- Ends the turn of a robot's frame just past 180° each way, by tilting 20° to either side.
- Datum: its pivot, a fixed horizontal pin of 20 mm, at 321 mm from the frame's turning axis.
- It stands in a slot 32 mm wide along the pin. At pivot height the slot's end walls are 42.6 mm from the pin's axis; they lean outward by 20° and end 70 mm above it.
- A block on the frame, 70 mm wide, sweeps over the slot. Its lower edge is 230 mm above the pivot.
- Other parts of the frame sweep past from 285 mm above the pivot upward.
- Load: 33 kN sideways from the block at the motor's peak torque. A crash may bend the bar, which is then replaced.
- 400 a year, in a wet hall.

Leaning walls 42.6 mm from the pin match a bar 80 mm wide when it tilts 20°, so its flank lies flat on the wall.

Measured along the bar, the block's edge meets it about 140 mm beyond the wall's upper end. The force square to the bar is 33 / cos 20° = 35 kN, which makes 4.9 kN m there. With 30 mm of thickness the section modulus is 30 × 80² / 6 = 32,000 mm³ and the stress about 155 MPa. S355 stands that, and yields in a real crash. The thickness also leaves 1 mm of play on each side of the slot.

The bar ends 279 mm above the pivot. That overlaps the block well and stays clear of the parts that sweep over it. Its heel is a 30 mm radius round the pin, so it turns freely between the walls.

The outline is cut by plasma. The pivot hole is drilled and reamed to 20.2 mm, then the bar is painted with this hole plugged: a coat of 0.1 mm would take up all of its 0.2 mm play on the pin. The bare hole is greased when the pin goes in.

The part in CadQuery (millimetres):

```python
"""Stop bar, drawn lying flat: the pin's axis is Z, the origin is on it at the bar's lower face, and the bar's upper end points to +Y."""

import math
import cadquery as cq

STOP_BAR = (80, 279, 30)
STOP_HEEL = 30
STOP_BORE = 20.2
CORNER = 6

width, length, thick = STOP_BAR
side = width / 2
x, y = side - CORNER, STOP_HEEL + CORNER  # centre of the lower right corner's radius

# direction from the centres of heel and corner to where their common tangent touches
angle = math.atan2(y, x) - math.acos((STOP_HEEL - CORNER) / math.hypot(x, y))
nx, ny = math.cos(angle), math.sin(angle)
heel_x, heel_y = STOP_HEEL * nx, STOP_HEEL * ny
corner_x, corner_y = x + CORNER * nx, y + CORNER * ny

result = (
    cq.Workplane("XY")
    .moveTo(heel_x, heel_y)
    .lineTo(corner_x, corner_y)
    .tangentArcPoint((side, y), relative=False)
    .lineTo(side, length - CORNER)
    .tangentArcPoint((x, length), relative=False)
    .lineTo(-x, length)
    .tangentArcPoint((-side, length - CORNER), relative=False)
    .lineTo(-side, y)
    .tangentArcPoint((-corner_x, corner_y), relative=False)
    .lineTo(-heel_x, heel_y)
    .threePointArc((0, -STOP_HEEL), (heel_x, heel_y))
    .close()
    .extrude(thick)
    .cut(cq.Workplane("XY").circle(STOP_BORE / 2).extrude(thick))
)
```
